Four feet go under the skids of a 2.3 kg drone, two to a skid, 80 a year. They keep the metal off the ground, grip smooth roofs and take the first shock.

Each foot is glued under a level aluminium tube, 15.875 mm across, whose axis must stand 15 mm above the ground. In a 3 g landing a foot takes 17 N, or 67 N if it touches first. Keep it under 25 mm long and no more than 20 mm wide, so that it does not catch in grass.

Expect sun, ozone, dust and hot roofing felt.

EPDM grips, stands up to sun and ozone, and moulds easily, so each foot is a plain rubber button 16 mm across and 10 mm high.

Its top is hollowed to the tube's radius. The saddle centres the foot on the skid and gives the glue a curved face that resists sideways push. At the lowest point of the tube 7 mm of rubber remain, which sets the axis at 15 mm.

A 3 mm round on the lower edge lets the foot slide over rough ground instead of rolling under. It leaves a flat about 9.5 mm across. Even 67 N on that is under 1 MPa.

The sides taper by 0.3 mm toward the bottom, so the foot leaves its mould. The mould parts at the top face, where the core forms the saddle.

The part in build123d (millimetres):

```python
"""Skid pad."""

from build123d import *

UP = (Align.CENTER, Align.CENTER, Align.MIN)
CUT = Mode.SUBTRACT
SKID_Z = 15
SKID_D = 15.875
PAD_D = 16
PAD_H = 10


def pad_blank():
    with BuildPart() as blank:
        Cone(PAD_D / 2 - 0.3, PAD_D / 2, PAD_H, align=UP)
        fillet(blank.edges().sort_by(Axis.Z)[0], 3)
    return blank.part


with BuildPart() as pad:
    add(pad_blank())
    with Locations((0, 0, SKID_Z)):
        Cylinder(SKID_D / 2, 2 * PAD_D, rotation=(0, 90, 0), mode=CUT)

result = pad.part
```
